The lower end of a robot's upper arm has an opening through which fitters reach the shoulder drive. It needs a removable cover that looks like part of the arm.

Datum: z runs along the arm from the shoulder axis, h outward from the drive's seat.

- Seam: h 120 at z -87, rising straight to h 139 at z 160, then curving up at 210 mm radius to meet the skin near z 248. Greatest width about 166 mm.
- Skin to continue: h about 180 at z -38, 186 at z 3, 184 at z 56, 172 at z 187.
- The drive's cable finger reaches h 162; its free end is near z -5.
- M3 screws at x 0, z -78 and 236; x ±68, z -23; x ±67, z 74; x ±49, z 170. Each has a steel sleeve, 4.5 mm with a 6.5 mm flange, whose flange sits 5.6 mm above the seam (6.8 at z 236).
- A foam gasket is squeezed to 2 mm.
- Knocks from people and parts; 1,000 a year.

This is a doubly curved shell with eight screw seats, needed 1,000 times a year, so it is injection moulded. PC-ABS stands knocks and takes the arm's paint.

The wall is 2.8 mm and follows the arm's skin. At the rim it thins to a 1.2 mm lip that hides the foam and ends 0.4 mm above the casting, so lip and casting never touch. Inside the lip a rebate leaves the foam its 2 mm.

Each screw sits in a well whose sides open by 1°, so the mould pulls straight out. The well's floor has a 5 mm hole for the sleeve. The screw clamps the steel sleeve, and the plastic under its flange bears only the foam's push; it can't creep loose.

At z 236 the skin alone is too low to hide the screw: the well's floor lies only 0.6 mm under it, so the sleeve's 0.5 mm flange and the 1.65 mm screw head would stand about 1.5 mm proud, where knocks catch them. So a collar round this well rises 2.5 mm over its floor. Flange and head take 2.15 mm of that, which leaves the head 0.35 mm below the collar's rim. The collar's side slopes at 45°, so that knocks glance off and the mould still pulls straight out. It shows as a bump about 1.9 mm high and 15 mm wide at its foot, but stays well below the cover's crown.

The crown leaves about 20 mm over the cable finger's free end for wires.

The part in build123d (millimetres):

```python
"""Root cover, at the arm's lower end.

x and z are the brief's. Outward is -y, and the drive's seat lies at y = -109, so the brief's h = -y - 109.
The h in a Seam is another: it counts from y = 0.
The functions also serve the arm's other covers; what is marked for the head or wrist cover does not shape this one.
"""

import math
from collections import namedtuple
from functools import cache
from build123d import *

WRIST_OFFSET = 150
LEAD_IN = 0.5
UPPER_ARM_ROWS = ((-109, 90, -109, -90, 90), (-116, 90, -166, -91, 91), (-126, 91, -249, -94, 92), (-134, 104, -297, -46, 88),
                  (-141, 140, -295, 48, 82), (-148, 215, -280, 189, 68), (-147, 320, -268, 320, 60), (-143, 450, -262, 450, 60),
                  (-136, 570, -261, 590, 63), (-130, 650, -264, 725, 69), (-128, 678, -265, 797, 72), (-118, 687, -228, 835, 73),
                  (-104, 687, -160, 835, 74), (-90, 687, -90, 833, 73))
WRIST_ROWS = ((-77, -99, -77, -201, 51), (-68, -99, -40, -201, 51), (-59, -99, 10, -201, 51), (-53, -96, 45, -195, 51),
              (-51, -91, 51, -155, 51), (-51, -87, 51, -118, 51), (-51, -83, 51, -83, 51))
DECK = 7
COVER_WALL = 2.8
COVER_GAP = 0.8
WELL_WALL = 1.8
COLLAR_H = 2.5  # over the floor of the root cover's last well: sleeve flange 0.5, screw head 1.65, and 0.35 to spare
DRAFT = 1
COVER_LIP = 1.2
LIP_GAP = 0.4
FOAM_ROOM = 2
LIP_TRIM, LIP_TRIM_RUN = 1.2, 40  # the head cover's tip is cut back to a land of 0.6, which fades out along the seam
LIMITER_HOLE = 5
LIMITERS, STEEP_SEAM = {"short": (7, 1.4), "long": (9, 2.2)}, 19  # length, and depth of its spot face; the long ones stand where the seam is steeper than this
Seam = namedtuple("Seam", "rows side tip z h slope knee radius screws bridge m deck", defaults=(None, 3, DECK))
ROOT_SEAM = Seam(UPPER_ARM_ROWS, -1, 1, -105, 228, 4.3, 160, 210, ((0, -78), (68, -23), (67, 74), (49, 170), (0, 236)), 120)
HEAD_SEAM = Seam(UPPER_ARM_ROWS, -1, -1, 848, 189, 8.5, 730, 480, ((0, 821), (55, 786), (57, 710), (42, 634), (0, 585)), 668)
WRIST_SEAM = Seam(WRIST_ROWS, 1, 1, -215, -44, 15, -195, 135, ((42, -127), (20, -193)), None, 2.5, 11)
WRIST_RIM = 4
WRIST_FOOT_D = 5
WRIST_FOOT_H = 7
TOWER = ((44.8, -50), (43, 52), (41.3, 68), (38, 81))  # radius and height of the wrist cover's tower
TOWER_SPIGOT_R, TOWER_SPIGOT_H, TOWER_WALL, TOWER_ROUND, CORE_DRAFT = 31.5, 8, 2.5, 1.5, 3
HANDLE_HOLE_R = 14
HANDLE_SCREW_R = 22
HANDLE_GATE_R, GATE_POCKET_D, GATE_POCKET_H = 35.6, 3, 0.8  # a pocket in the wrist cover's ledge takes the vestige of the handle's gate
CLEAR = {2.5: 2.9, 3: 3.4, 4: 4.5, 5: 5.5, 6: 6.6, 8: 9, 10: 11, 12: 13.5}
BUTTON_HEAD = {2.5: (4.7, 1.3, 1.5), 3: (5.7, 1.65, 2)}  # ISO 7380: head, height, key
ON_TOWER = Pos(0, 0, -WRIST_OFFSET) * Rot(-90, 0, 0)
UP, DOWN = (Align.CENTER, Align.CENTER, Align.MIN), (Align.CENTER, Align.CENTER, Align.MAX)


def sin(degrees):
    return math.sin(math.radians(degrees))


def cos(degrees):
    return math.cos(math.radians(degrees))


def tan(degrees):
    return math.tan(math.radians(degrees))


def polar(r, angle):
    return r * cos(angle), r * sin(angle)


def circle_of(pcd, count, start=0):
    return [polar(pcd / 2, start + 360 * k / count) for k in range(count)]


def above(z):
    return Pos(0, 0, z)


def chamfered(profile):
    """Corners (r, z) of a turned profile; a third number chamfers that corner."""
    points = []
    for before, (r, z, *size), after in zip(profile[-1:] + profile[:-1], profile, profile[1:] + profile[:1]):
        for other in (before, after) if size else ():
            share = size[0] / math.hypot(other[0] - r, other[1] - z)
            points.append((r + (other[0] - r) * share, z + (other[1] - z) * share))
        if not size:
            points.append((r, z))
    return points


def half_section(profile):
    with BuildSketch(Plane.XZ) as section:
        with BuildLine():
            Polyline(*chamfered(list(profile)), close=True)
        make_face()
    return section.sketch


def revolved(profile):
    with BuildPart() as solid:
        revolve(half_section(profile), Axis.Z)
    return solid.part


Holes = namedtuple("Holes", "name at spots d depth kind through head sink pitch", defaults=("drill", True, None, None, None))


def tap_drill(holes):
    """Diameter and depth of the hole under a thread."""
    return round(holes.d - holes.pitch + 0.001, 2 if holes.d <= 3 else 1), holes.depth + (0 if holes.through else 3 * holes.pitch)


def bores(patterns):
    """The solids that hole patterns take out."""
    solids = []
    for h in patterns:
        r, mouth = h.d / 2, [(h.d / 2, 0)]
        if h.head:
            mouth = [(h.head[0] / 2, 0), (h.head[0] / 2, -h.head[1]), (r, -h.head[1])]
        if h.sink:
            mouth = [(h.sink / 2 + LEAD_IN, LEAD_IN), (mouth[0][0], mouth[0][0] - h.sink / 2), *mouth[1:]]
        floor = [(r, -h.depth)]
        if h.kind == "tap" and not h.through:
            core, depth = tap_drill(h)
            floor += [(core / 2, -h.depth), (core / 2, -depth)]
        tool = revolved([(0, mouth[0][1]), *mouth, *floor, (0, floor[-1][1])])
        solids += [h.at * Pos(x, y) * tool for x, y in h.spots]
    return solids


def faired(rows, u):
    """The row at u (0 to the last row's number) on the cubic spline that the guide rows control."""
    rows = [[2 * a - b for a, b in zip(rows[0], rows[1])], *rows, [2 * a - b for a, b in zip(rows[-1], rows[-2])]]
    k = max(0, min(int(u), len(rows) - 4))
    t = u - k
    weights = ((1 - t) ** 3, 3 * t ** 3 - 6 * t * t + 4, -3 * t ** 3 + 3 * t * t + 3 * t + 1, t ** 3)
    return [sum(w * row[i] for w, row in zip(weights, rows[k:])) / 6 for i in range(5)]


def skin_point(rows, u, angle, depth=0):
    """A point of the oval section at u, angle 0 on the outside of the bend, depth under the skin."""
    def point(u, angle):
        y0, z0, y1, z1, half = faired(rows, u)
        share = (1 + cos(angle)) / 2
        return Vector(half * sin(angle), y0 + (y1 - y0) * share, z0 + (z1 - z0) * share)

    here = point(u, angle)
    if not depth:
        return here
    inward = point(u, angle + 180) - here
    normal = (point(u + 0.01, angle) - point(u - 0.01, angle)).cross(point(u, angle + 1) - point(u, angle - 1)).normalized()
    if u in (0, len(rows) - 1):
        normal = inward.normalized()
    return here + normal * math.copysign(1, normal.dot(inward)) * depth


@cache
def skin(rows, depth=0):
    """A link's outer body, lofted round its bend through oval sections; with depth, the room inside it."""
    sections = [[skin_point(rows, k / 4, 200 + angle, depth) for angle in range(0, 361, 10)] for k in range(4 * len(rows) - 3)]
    mantle = Face.make_surface_from_array_of_points(sections, tol=0.08 if depth > COVER_LIP else 0.02, min_deg=3, max_deg=5)
    ends = [Face(Wire(edge)) for edge in mantle.edges() if (edge @ 0 - edge @ 1).length < 0.001]
    return Solid(Shell([mantle, *ends]))


def seam_point(seam, run, lift=0):
    """(y, z) of the seam, run mm along it from the knee, lifted toward the cover."""
    angle = seam.slope + math.degrees(max(run, 0) / seam.radius)
    along = seam.radius * (sin(angle) - sin(seam.slope)) + min(run, 0) * cos(angle) - lift * sin(angle)
    rise = seam.radius * (cos(seam.slope) - cos(angle)) + min(run, 0) * sin(angle) + lift * cos(angle)
    return seam.side * (seam.h + abs(seam.knee - seam.z) * tan(seam.slope) + rise), seam.knee + seam.tip * along


def seam_run(seam, z):
    along = seam.tip * (z - seam.knee)
    if along < 0:
        return along / cos(seam.slope)
    return seam.radius * (math.asin(min(along / seam.radius + sin(seam.slope), 1)) - math.radians(seam.slope))


def seam_height(seam, z):
    return seam.side * seam_point(seam, seam_run(seam, z))[0]


def seam_slope(seam, z):
    return seam.slope + math.degrees(max(seam_run(seam, z), 0) / seam.radius)


def seam_ends(seam):
    """The runs between which the seam crosses its link."""
    crest = max(seam.side * row[2] for row in seam.rows) + 8
    rise = crest - seam_height(seam, seam.knee)
    return seam_run(seam, seam.z), seam.radius * (math.acos(cos(seam.slope) - rise / seam.radius) - math.radians(seam.slope))


def cover_side(seam, lift=0, half=110, over=60):
    """All that lies on the cover's side of a seam."""
    first, last = seam_ends(seam)
    a, knee, mid, b = (seam_point(seam, run, lift) for run in (first, 0, last / 2, last))
    top = b[0] + seam.side * over
    with BuildPart() as side:
        with BuildSketch(Plane.YZ.offset(-half)):
            with BuildLine():
                ThreePointArc(knee, mid, b)
                Polyline(b, (top, b[1]), (top, a[1]), a, knee)
            make_face()
        extrude(amount=2 * half, dir=(1, 0, 0))
    return side.part


@cache
def seam_rim(seam, depth=0, lift=0):
    """The line in which a seam meets the skin, laid flat: x and run. With depth and lift, so far under the skin and over the seam."""
    rim = (skin(seam.rows, depth) & cover_side(seam, lift)).faces().filter_by(GeomType.BSPLINE).sort_by(SortBy.AREA)[-1].outer_wire()
    return [Vector(p.X, seam_run(seam, p.Z + seam.tip * lift * sin(seam_slope(seam, p.Z)))) for p in rim.positions([(k + 0.5) / 48 for k in range(48)])]


def seam_screws(seam):
    return [(side * x, z) for x, z in seam.screws for side in ((1, -1) if x else (1,))]


def on_seam(seam, x, z, lift=0):
    """A place over the seam whose z looks out of the cover."""
    return Pos(x, seam.side * (seam_height(seam, z) + lift), z) * Rot(-90 * seam.side, 0, 0)


def limiter_kind(seam, z):
    return "long" if seam_slope(seam, z) > STEEP_SEAM else "short"


def screw_lift(seam, z):
    """How far the floor of a screw's well lies over the seam."""
    if seam is WRIST_SEAM:
        rise = seam_height(seam, z + seam.tip * seam.m) - seam_height(seam, z) + COVER_GAP
        return round(max(rise + 1.2, WRIST_RIM), 1)
    length, sunk = LIMITERS[limiter_kind(seam, z)]
    return length - sunk


def screw_places(seam):
    return [on_seam(seam, x, z, screw_lift(seam, z)) for x, z in seam_screws(seam)]


def seam_gap(seam):
    return COVER_GAP if seam is WRIST_SEAM else LIP_GAP


def screw_wells(seam):
    """With the screws' holes, but for the wrist cover's, which are drilled."""
    r, hole = BUTTON_HEAD[seam.m][0] / 2, LIMITER_HOLE / 2
    r, height, floor = (r + 0.3, 10, [(0, 0)]) if seam is WRIST_SEAM else (r + 0.65, 60, [(0, -12), (hole - 12 * tan(DRAFT), -12), (hole, 0)])
    well = revolved([*floor, (r, 0), (r + height * tan(DRAFT), height), (0, height)])
    return [place * well for place in screw_places(seam)]


def screw_collar(seam):
    """Guards the head of the root cover's last screw, where the skin is too low for a full well."""
    r = BUTTON_HEAD[seam.m][0] / 2 + 0.65 + WELL_WALL
    return screw_places(seam)[-1] * revolved([(0, -1), (r + COLLAR_H + 1, -1), (r, COLLAR_H), (0, COLLAR_H)])


def lip_trim(seam):
    """Blunts the lip at a cover's tip, where the seam runs flat into the skin."""
    rim = seam_rim(seam, 0, LIP_GAP)
    end = max(p.Y for p in rim)
    tip, over = (Vector(0, *seam_point(seam, end, lift)) for lift in (0, 1))
    plane = Plane(tip, (1, 0, 0), over - tip)
    near = sorted((p for p in rim if end - p.Y < 1.6 * LIP_TRIM_RUN), key=lambda p: p.X)
    line = [tuple(plane.to_local_coords(Vector(p.X, *seam_point(seam, p.Y - LIP_TRIM * (1 - ((end - p.Y) / LIP_TRIM_RUN) ** 4), LIP_GAP))))[:2] for p in near]
    beyond = plane.to_local_coords(Vector(0, *seam_point(seam, end + 10))).Y
    with BuildPart() as trim:
        with BuildSketch(plane):
            with BuildLine():
                Spline(*line)
                Polyline(line[-1], (1.5 * line[-1][0], beyond), (1.5 * line[0][0], beyond), line[0])
            make_face()
        extrude(amount=12, both=True)
    return trim.part


def cover_outside(seam):
    with BuildPart() as body:
        add(skin(seam.rows))
        if seam is WRIST_SEAM:
            add(cover_side(seam, WRIST_RIM + COVER_GAP), mode=Mode.SUBTRACT)
            add(tower(0))
            with Locations(ON_TOWER * Pos(0, HANDLE_GATE_R, TOWER[-1][1])):
                Cone(GATE_POCKET_D / 2 - GATE_POCKET_H * tan(CORE_DRAFT), GATE_POCKET_D / 2, GATE_POCKET_H, align=DOWN, mode=Mode.SUBTRACT)
        if seam is ROOT_SEAM:
            add(screw_collar(seam))
        add(cover_side(seam, -3, 115, 70), mode=Mode.INTERSECT)
        add(screw_wells(seam), mode=Mode.SUBTRACT)
        if seam is HEAD_SEAM:
            add(lip_trim(seam), mode=Mode.SUBTRACT)
    return body.part


def cover_room(seam):
    if seam is WRIST_SEAM:
        return tower(TOWER_WALL) + rim_chamfer()
    r = BUTTON_HEAD[seam.m][0] / 2 + 0.5 + WELL_WALL
    with BuildPart() as hollow:
        add(skin(seam.rows, COVER_WALL))
        add(cover_side(seam, -1, 115, 70), mode=Mode.INTERSECT)
        with Locations(*[place * above(-16) for place in screw_places(seam)]):
            Cone(r, r + 76 * tan(DRAFT), 76, align=UP, mode=Mode.SUBTRACT)
    with BuildPart() as room:  # with the gasket's rebate
        add(skin(seam.rows, COVER_LIP))
        add(cover_side(seam, -2, 115, 70), mode=Mode.INTERSECT)
        add(cover_side(seam, FOAM_ROOM) - hollow.part, mode=Mode.SUBTRACT)
    return room.part


def tower(depth):
    """The wrist cover's tower with the spigot for the handle, or with depth the room inside."""
    foot, neck, mid, (top_r, top) = [(r - depth, z) for r, z in TOWER]
    spigot = TOWER_SPIGOT_R - depth
    with BuildPart() as body:
        with BuildSketch(Plane.XZ) as section:
            with BuildLine():
                ThreePointArc(neck, mid, (top_r + 0.35 * depth, top - depth))
                Polyline((top_r + 0.35 * depth, top - depth), (spigot + 2.5, top - depth), (spigot, top + TOWER_SPIGOT_H - depth),
                         (0, top + TOWER_SPIGOT_H - depth), (0, foot[1]), foot, neck)
            make_face()
            fillet(section.vertices().sort_by_distance((spigot, top + TOWER_SPIGOT_H - depth, 0))[0], TOWER_ROUND)
        revolve(axis=Axis.Z)
    return ON_TOWER * body.part


def rim_chamfer():
    """Blunts the inner edge of the wrist cover's rim, where the seam cuts the tower's wall steeply."""
    (r0, y0), (r1, y1), rim = *TOWER[:2], []
    for angle in range(5, 365, 10):
        y = 0
        for _ in range(3):
            x, z = polar(r0 + (r1 - r0) * (y - y0) / (y1 - y0) - TOWER_WALL + 1.2, angle)
            y = seam_height(WRIST_SEAM, z - WRIST_OFFSET) + COVER_GAP / cos(WRIST_SEAM.slope + math.degrees(seam_run(WRIST_SEAM, z - WRIST_OFFSET) / WRIST_SEAM.radius))
        rim.append((x, y, z))
    rings = [[(x / 4, y0 - 20, z / 4) for x, _, z in rim], rim, [(x / 4, y1, z / 4) for x, _, z in rim]]
    return Pos(0, 0, -WRIST_OFFSET) * Solid.make_loft([Wire(Edge.make_spline([Vector(p) for p in ring], periodic=True, parameters=list(range(37)))) for ring in rings], ruled=True)


def tower_holes():
    """The cored holes for the wires and the handle's screws, which widen toward the inside."""
    top = ON_TOWER * above(TOWER[-1][1] + TOWER_SPIGOT_H)
    return [at * revolved([(0, 0), (r, 0), (r + TOWER_WALL * tan(CORE_DRAFT), -TOWER_WALL), (0, -TOWER_WALL)])
            for r, spots in ((HANDLE_HOLE_R, [(0, 0)]), (CLEAR[3] / 2, HANDLE_SCREWS)) for at in at_spots(top, spots)]


def wrist_feet():
    """The screws clamp their ends to the housing: so they take the handle's loads and stop the gasket's squeeze."""
    r = WRIST_FOOT_D / 2
    foot = revolved([(0, -WRIST_FOOT_H), (r, -WRIST_FOOT_H, 0.3), (r + WRIST_FOOT_H * tan(DRAFT), 0), (0, 0)])
    return [place * foot for place in screw_places(WRIST_SEAM)]


def wrist_screw_holes():
    return [Holes("screws", head, [(0, 0)], CLEAR[WRIST_SEAM.m], WRIST_FOOT_H) for head in screw_places(WRIST_SEAM)]


HANDLE_SCREWS = circle_of(2 * HANDLE_SCREW_R, 3, 90)


def at_spots(face, spots):
    return [face * Pos(x, y) for x, y in spots]


seam = ROOT_SEAM

with BuildPart() as cover:
    add(cover_outside(seam))
    add(cover_side(seam, seam_gap(seam)), mode=Mode.INTERSECT)
    add(cover_room(seam), mode=Mode.SUBTRACT)
    if seam is WRIST_SEAM:
        add(wrist_feet())
        add(tower_holes() + bores(wrist_screw_holes()), mode=Mode.SUBTRACT)

result = cover.part
```
